Outer wall round the rear of a cleaning robot, 100 a year, no hard tooling.

Datum: floor under the axle, y rearward, x left; angles from the tail, left positive.

- Lid above: rim at z 625, outer radius 425 about the axle, straight sides from y −50 to 0.
- Front shell: radius 419 about y −50; cover its edge at y −65.
- Bumper: ends at x ±410, y −128, z 40 to 104, and slides 20 mm rearward inside the skirt.
- Squeegee: swings out below, up to z 140, behind y 40.
- M6 screws: z 275 at ±37 and ±62 degrees; x ±425, y −28 at z 275 and 585; z 590 at 11 degrees.
- Sensors, M24: z 550, ±22 and ±66 degrees.
- Fittings for 22.3 mm holes: z 595 at 0, −42 and −56 degrees.
- Drain hose, 44 mm: x −90, z 455.
- Knocks from luggage; painted.

The wall curves in one direction only, so it needs no drawn shape. I cut a blank from 5 mm ABS, about 1.6 m long plus a margin for trimming, and bend it hot over a plain form. Then I trim it, cut all its holes to a template and paint it. The holes wait because extruded sheet shrinks when heated: 1% would shift the screw holes at ±62 degrees by 4.6 mm, and they have 0.3 mm to spare. The thickness stays even, which suits the nuts of sensors and fittings.

Outside it follows the lid's radius of 425. Inside, at 420, it slips over the front shell with 1 mm to spare. It runs forward to y −135 and so covers both the shell's edge and the bumper's ends.

The lower edge has two heights. Legs ahead of y −8 reach down to z 40, level with the bumper. Behind them the edge rises to z 165, 25 mm above the swinging squeegee. The inner corner where each leg meets this edge is rounded to a radius of 10 mm, because a knock on the leg can start a crack in a sharp one. The top stops 0.1 mm short of the lid to leave room for paint on both rims. The drain hole is 52 mm wide, so the hose passes freely.

CAD program (CadQuery, mm):

```python
"""Rear skirt."""

from math import acos, asin, atan2, degrees
import cadquery as cq

SIDES = (1, -1)  # left, right
CLEAR = {3: 3.4, 4: 4.5, 5: 5.5, 6: 6.6, 8: 9}  # ISO 273 clearance holes
NOSE_Y, TAIL_R, WALL = -50, 425, 5  # the tail is round about the axle
LID_Z = 625  # rim of the lid
SKIRT_Y, SKIRT_LEG_Y = -135, -8  # the skirt laps over shell and band, and reaches down beside the wheels
BAND_Z = 40
TAIL_Z = 165  # lower edge of the skirt behind its legs, clear of the raised squeegee as it swings
SKIRT_LEG_R = 10  # inner corner between leg and raised edge, where a knock could start a crack
SONAR_HOLE = 24.5
TAIL_SONAR_ANGLES, TAIL_SONAR_Z = (114, 158, 202, 246), 550
FLANK_SCREW_Z = 275
TAIL_BRACKET_ANGLES, STAY_Y, STAY_SCREW_Z = (118, 143, 217, 242), -28, 585
STOP_HOLE = 22.3
FITTING_Z, LOCK_ANGLE, KEY_ANGLE, CHARGE_ANGLE = 595, 180, 222, 236  # lid lock, main switch and charge socket
TUBE = 40
FRAME_Z = 210
PLATE_T = 3
PLATE_Z = FRAME_Z + TUBE
FLOOR_Z = PLATE_Z + PLATE_T  # tanks and battery stand here
SQUEEGEE_Y = 330
SOLUTION_H = 250
RECOVERY_FRONT = -245
RECOVERY_SIZE = (620, 535, 152)
RECOVERY_Z = FLOOR_Z + SOLUTION_H
RECOVERY_BACK = RECOVERY_FRONT + RECOVERY_SIZE[1]
ELBOW_REACH = SQUEEGEE_Y - RECOVERY_BACK
SUMP_AT = (-90, 228)
SUMP = (80, 8, 40)
DRAIN_X = SUMP_AT[0]
DRAIN_Z = RECOVERY_Z - SUMP[1] - ELBOW_REACH
DRAIN_Y = 462
DRAIN_WAY = 52
HOLDER_Z = 590


def on_drum(angle, z, radius=TAIL_R, centre=0):
    """On an upright drum, angle degrees from the nose toward +x: z points outward, y up."""
    return cq.Location((0, centre, 0), (0, 0, 1), angle) * cq.Location((0, -radius, z), (1, 0, 0), 90)


TAIL_SONARS = [on_drum(a, TAIL_SONAR_Z) for a in TAIL_SONAR_ANGLES]
TAIL_SCREWS = [on_drum(a, FLANK_SCREW_Z) for a in TAIL_BRACKET_ANGLES]
STAY_SCREWS = [on_drum(s * 90, z, centre=STAY_Y) for z in (FLANK_SCREW_Z, STAY_SCREW_Z) for s in SIDES]
SKIRT_FITTINGS = [on_drum(a, FITTING_Z) for a in (LOCK_ANGLE, KEY_ANGLE, CHARGE_ANGLE)]
DRAIN_EXIT = on_drum(180 - degrees(asin(DRAIN_X / TAIL_R)), DRAIN_Z)
HOSE_HOLDER = on_drum(180 + degrees(atan2(DRAIN_X, DRAIN_Y)), HOLDER_Z)


def drill(body, d, places, depth=40):
    """Holes along the z axis of each place, depth / 2 to both sides."""
    for place in places:
        body = body.cut(cq.Workplane(cq.Plane(place)).circle(d / 2).extrude(depth / 2, both=True))
    return body


def make_rear_skirt():
    lap = degrees(acos((NOSE_Y - SKIRT_Y) / TAIL_R))
    height = LID_Z - BAND_Z - 0.1  # less the paint on both rims
    base = cq.Workplane("XY", origin=(0, NOSE_Y / 2, BAND_Z))
    inner_r = TAIL_R - WALL
    skirt = base.slot2D(2 * TAIL_R - NOSE_Y, 2 * TAIL_R, 90).extrude(height)
    skirt = skirt.cut(base.slot2D(2 * inner_r - NOSE_Y, 2 * inner_r, 90).extrude(height))

    front = [on_drum(a, 0, 2 * TAIL_R, NOSE_Y).toTuple()[0][:2] for a in (-lap, 0, lap)]
    skirt = skirt.cut(cq.Workplane("XY").polyline([(0, NOSE_Y), *front]).close().extrude(LID_Z))

    # room for the squeegee
    room = (
        cq.Workplane("XY", origin=(0, SKIRT_LEG_Y, 0))
        .box(1000, 500 - SKIRT_LEG_Y, TAIL_Z, centered=(True, False, False))
        .edges("|X and <Y and >Z")
        .fillet(SKIRT_LEG_R)
    )
    skirt = skirt.cut(room)

    skirt = drill(skirt, SONAR_HOLE, TAIL_SONARS)
    skirt = drill(skirt, CLEAR[6], [*TAIL_SCREWS, *STAY_SCREWS, HOSE_HOLDER])
    skirt = drill(skirt, DRAIN_WAY, [DRAIN_EXIT])
    return drill(skirt, STOP_HOLE, SKIRT_FITTINGS)


result = make_rear_skirt()
```
